On a robot's elbow this part turns freely and passes a levelling moment of up to 5.6 N m from one rod to another; a robot has one on each side, in mirrored positions, which makes 200 a year. It rides on two bearings of 8 × 14 × 4 mm with 15.6 × 0.8 mm flanges, whose outer faces the pin holds 27.6 mm apart. Measured from the front one of these faces, the rods' ball centres lie 16.8 mm to the rear, each 50 mm from the pin's axis, one straight up and one 30° below the horizontal on the outer side; each ball has an M5 stud pointing forward, whose shoulder seats at 6.8 mm and whose end stands 11 mm beyond, for a nut 4.7 mm high, and splashes reach all of it.

The two ball positions are 120° apart at equal radius. A plate with two equal legs therefore serves both sides, turned by a third of a turn, and no mirrored part is needed.

The rods must not tip the crank, so the hub is 26 mm long and puts their plane between the two bearings. It is 16 mm across with one bore of 13.99 mm reamed through, which leaves a 1 mm wall round the press fit.

The plate is 6 mm thick, with a rounded web between the legs. Each tip is spot-faced to 4.5 mm, so the stud stands 11 - 4.5 - 4.7 = 1.8 mm out of its nut. The stud holes are reamed to 5.02 mm, because play there would tilt the tool.

I mill it from 7075 plate and ream all three holes in one holding, since their spacing sets the parallelograms. Left bare, it would pit under the splashes, so after reaming I have it anodised about 10 µm thick and sealed, with the three reamed holes plugged to keep their size. The bare metal that the plugs leave lies under the bearings' flanges and the studs' shoulders and nuts.

CAD program (build123d, mm):

```python
"""Bell crank."""

import math
from functools import cache
from build123d import *

CRANK_LEG = 50
CRANK_DROOP = 30  # the outer leg, under the horizontal
SLIP = 0.02  # of the ball studs in their reamed holes
PRESS = 0.01  # of the pivot bearings' outer rings in their light-alloy seats: M7
EDGE = 0.3
CRANK_BEARING = (8, 14, 4, 15.6, 0.8)
SEAT_EDGE = 0.2
CRANK_THICK, CRANK_HUB = 6, 26
STUD_SPOT_D, STUD_GRIP = 13.5, 4.5  # each tip is spot-faced for its nut, and the M5 stud stands 1.8 out of that
CRANK_HUB_RADIUS, CRANK_TIP_RADIUS, CRANK_WAIST_RADIUS, CRANK_WAIST_CENTRE = 8, 6, 12, 29
CRANK_SEAT_FACE = CRANK_HUB / 2 - CRANK_THICK  # where the ball studs sit, from the middle of the hub
UP = (Align.CENTER, Align.CENTER, Align.MIN)


def polar(radius, angle):
    return Vector(radius * math.cos(math.radians(angle)), radius * math.sin(math.radians(angle)))


def outer_leg(side):
    return polar(CRANK_LEG, 90 - side * (90 + CRANK_DROOP))


def round_circles(circles):
    """The face inside a band that runs anticlockwise round circles (x, y, radius); it passes a negative radius on the hollow side."""
    runs = []
    for (x0, y0, r0), (x1, y1, r1) in zip(circles, circles[1:] + circles[:1]):
        heading = math.degrees(math.atan2(y1 - y0, x1 - x0) - math.asin((r1 - r0) / math.hypot(x1 - x0, y1 - y0)))
        runs.append((Vector(x0, y0) + polar(r0, heading - 90), Vector(x1, y1) + polar(r1, heading - 90), polar(1, heading)))
    edges = []
    for (start, end, heading), following, circle in zip(runs, runs[1:] + runs[:1], circles[1:] + circles[:1]):
        edges.append(Edge.make_line(start, end))
        if circle[2]:
            edges.append(Edge.make_tangent_arc(end, heading, following[0]))
    return Face(Wire(edges))


def half_section(points, plane=Plane.XZ):
    """A face to revolve, from (radius, height) corners; on Plane.XY they are (length, radius)."""
    return plane * Face(Wire.make_polygon([(a, b, 0) for a, b in points]))


def through_hole(diameter, depth, mouth=EDGE, far=0):
    """A hole down from z = 0, chamfered at its mouth and its far end."""
    r = diameter / 2
    ends = [(r, far - depth), (r + far, -depth)] if far else [(r, -depth)]
    return Solid.revolve(half_section([(0, 0), (r + mouth, 0), (r, -mouth), *ends, (0, -depth)]), 360, Axis.Z)


def bearing_seat(bearing, length):
    """One bore for the two bearings of a link. Its middle is the origin."""
    return Pos(Z=length / 2) * through_hole(bearing[1] - PRESS, length, SEAT_EDGE, SEAT_EDGE)


def cut(feature, *places):
    with Locations(*places):
        add(feature, mode=Mode.SUBTRACT)


def barrel(diameter, start, end, mode=Mode.ADD):
    with Locations((0, 0, start)):
        Cylinder(diameter / 2, end - start, align=UP, mode=mode)


CRANK_HOLES = [outer_leg(1), Vector(0, CRANK_LEG)]
CRANK_WAIST = polar(CRANK_WAIST_CENTRE, (90 - CRANK_DROOP) / 2)
CRANK_OUTLINE = [(0, 0, CRANK_HUB_RADIUS), (outer_leg(1).X, outer_leg(1).Y, CRANK_TIP_RADIUS), (CRANK_WAIST.X, CRANK_WAIST.Y, -CRANK_WAIST_RADIUS), (0, CRANK_LEG, CRANK_TIP_RADIUS)]


@cache
def make_bell_crank():
    """The same piece serves both sides, a third of a turn apart. Its two holes are reamed to the ball studs' size.
    Anodised about 10 µm thick and sealed, with the bore and both stud holes plugged.
    Origin on the pin's axis in the middle of the hub, 13.8 behind the front bearing's outer face; z points forward and, on the right side as seen from the front, y up."""
    with BuildPart() as crank:
        extrude(Pos(Z=CRANK_SEAT_FACE) * round_circles(CRANK_OUTLINE), CRANK_THICK, dir=(0, 0, 1))
        barrel(2 * CRANK_HUB_RADIUS, -CRANK_HUB / 2, CRANK_SEAT_FACE)  # the hub reaches back, so that the rods pull between its bearings
        cut(bearing_seat(CRANK_BEARING, CRANK_HUB), (0, 0))
        with Locations(*CRANK_HOLES):
            barrel(STUD_SPOT_D, CRANK_SEAT_FACE + STUD_GRIP, CRANK_HUB / 2, Mode.SUBTRACT)
            cut(through_hole(5 + SLIP, STUD_GRIP, EDGE, EDGE), Pos(Z=CRANK_SEAT_FACE + STUD_GRIP))
    return crank.part


result = make_bell_crank()
```
